A small display unit stands on the round stem of a cart's handle. Its stand forms the upper half of a clamp; you design the lower half.

From the stem's axis: the stem is 25.4 across. The upper half is 22 long and 39 wide, and its flat faces end 0.6 above the axis. At the middle of its length it has 2.3 pilots 16 to each side, for 2.9 x 13 thread-forming screws driven from below, with heads 5.5 across.

Unit and stand weigh under 0.5 kg. With three times that for shocks, 15 N act about 60 from the axis and try to turn the clamp with 0.9 N m. It is used indoors. Fitting or removing it must not need the handle to be taken apart. One per cart, 30 carts a year.

To hold 0.9 N m at a friction of 0.2 the clamp needs 0.9 / (0.2 x 0.0254) = 177 N, or about 90 N from each screw. Plastic is enough for that.

The cap is a half ring with a 3.5 wall and a flat ear on each side, as long and wide as the upper half. Its faces end 0.6 below the axis, which leaves a gap of 1.2 between the halves: the screws then squeeze the stem before the ears can meet. It goes on from below with the stem in place.

The ears are 3.4 thick, with 3.2 holes. Round each hole the ring is cut back to 6.2, so that the screw's head sits flat. From there a 13 mm screw reaches about 8 into the upper half.

Powder-printed PA12 suits thirty a year.

The part in FreeCAD (millimetres):

```python
"""Mount cap. The stem's axis is z, with one end of the cap at z = 0; y points up, toward the upper half."""

import FreeCAD as App
import Part
from FreeCAD import Vector

STEM_D = 25.4
MOUNT_L = 22
MOUNT_W = 39
MOUNT_SCREW_X = 16
SIDES = (1, -1)

flange = Part.makeBox(MOUNT_W, 8, MOUNT_L, Vector(-MOUNT_W / 2, -4, 0))
flange = flange.makeFillet(1, [e for e in flange.Edges if e.BoundBox.ZLength > MOUNT_L / 2])

cap = Part.makeCylinder(STEM_D / 2 + 3.5, MOUNT_L).fuse(flange)
cap = cap.cut(Part.makeCylinder(STEM_D / 2, MOUNT_L))
cap = cap.cut(Part.makeBox(50, 20, MOUNT_L, Vector(-25, -0.6, 0)))

for side in SIDES:
    at = Vector(side * MOUNT_SCREW_X, -4, MOUNT_L / 2)
    cap = cap.cut(Part.makeCylinder(3.2 / 2, 5, at, Vector(0, 1, 0)))
    cap = cap.cut(Part.makeCylinder(6.2 / 2, 12, at, Vector(0, -1, 0)))

result = cap.removeSplitter()
Part.show(result)
```
